In a walking toy, a ring that drives three legs moves round a vertical circle of 3.75 mm radius, whose plane can face any way. The ring must stay in line with the body. An acetal tongue on the ring does this through a sliding piece in the ABS body: the part wanted here.

Radii are from the body's axis.
- Tongue: a round upright end, 5.4 mm in diameter and 5.4 mm high, centred at 29 mm, on a neck 4 mm wide. It moves 3.75 mm in and out and yaws by up to 7.4 degrees.
- Body guides: two upright faces, 8.1 mm apart at the top and opening by about 0.5 degrees a side downward. Lips at 24.55 mm and a column at 35.6 mm close the ends.
- The part rises and falls 3.75 mm each way with the ring.
- Side load: 16 N, from foot friction.
- Quantity: 400,000 a year.

The tongue moves in and out while the guides only allow up and down, so the part is a short square tube: the tongue slides through it and it slides in the guides.

It is 10.8 mm long and reaches from 24.6 to 35.4 mm. The tongue's centre travels from 25.25 to 32.75 mm, so it never leaves the tube. The opening is 5.6 mm square at mid-length, 0.2 mm over the tongue, and the narrower neck leaves room for the yaw. Outside it measures 7.8 x 8.2 mm, which gives walls of 1.1 and 1.3 mm. The draft leaves each side face ridged at mid-length, so only one half of it bears on a guide at a time. With the tongue's centre at 25.25 mm, 0.65 mm from the end, 16 N presses on about 2 x 8.2 mm: 1 MPa on average and 2 MPa at the edge. The round tongue touches its wall along a line 5.4 mm high, with a peak of about 18 MPa. PA6 in room air yields at about 40 MPa, so both hold.

I choose unfilled PA6, because it runs against both acetal and ABS and an unlike pair wears less. But it grows by about 1.5% in damp air, here 0.12 mm, and a width of 8 mm would have only 0.1 mm of play at the top of the guides, so the part could jam there. The width is therefore 7.8 mm, which leaves 0.3 mm of play there when dry and 0.18 mm when damp. It is injection moulded with the parting at mid-length. Outside and opening are drafted both ways from there, so two plain cores meet in the middle and no side action is needed.

CAD program (CadQuery, mm):

```python
"""Ring shoe. Rises and falls with a ring, whose tongue slides in and out of it.
X is across, Y up and Z outward; the origin is the middle of the inner end, 24.6 mm from the body's axis."""

import math
import cadquery as cq

DEEP_DRAFT = 0.6  # degrees on long faces
TONGUE_D = 5.4
TONGUE_H = 5.4
SHOE_L = 10.8
SHOE_W = 8  # the guides stand 0.1 further apart
SHOE_SWELL = 0.2  # comes off the width, since unfilled nylon grows in damp air
SHOE_H = 8.2


def taper(length, draft=DEEP_DRAFT):
    return abs(length) * math.tan(math.radians(draft))


middle = (0, 0, SHOE_L / 2)
lean = taper(SHOE_L / 2)

# The outside narrows from the middle to the end
outline = cq.Sketch().rect(SHOE_W - SHOE_SWELL, SHOE_H).vertices().fillet(0.4)
half = (
    cq.Workplane("XY", origin=middle)
    .placeSketch(outline)
    .extrude(SHOE_L / 2, taper=DEEP_DRAFT)
)

# The tongue's passage widens from the middle to the end
passage = (
    cq.Workplane("XY", origin=middle)
    .rect(TONGUE_D + 0.2, TONGUE_H + 0.2)
    .workplane(offset=SHOE_L / 2)
    .rect(TONGUE_D + 0.2 + 2 * lean, TONGUE_H + 0.2 + 2 * lean)
    .loft(ruled=True)
)

result = half.cut(passage).mirror("XY", middle, union=True)
```
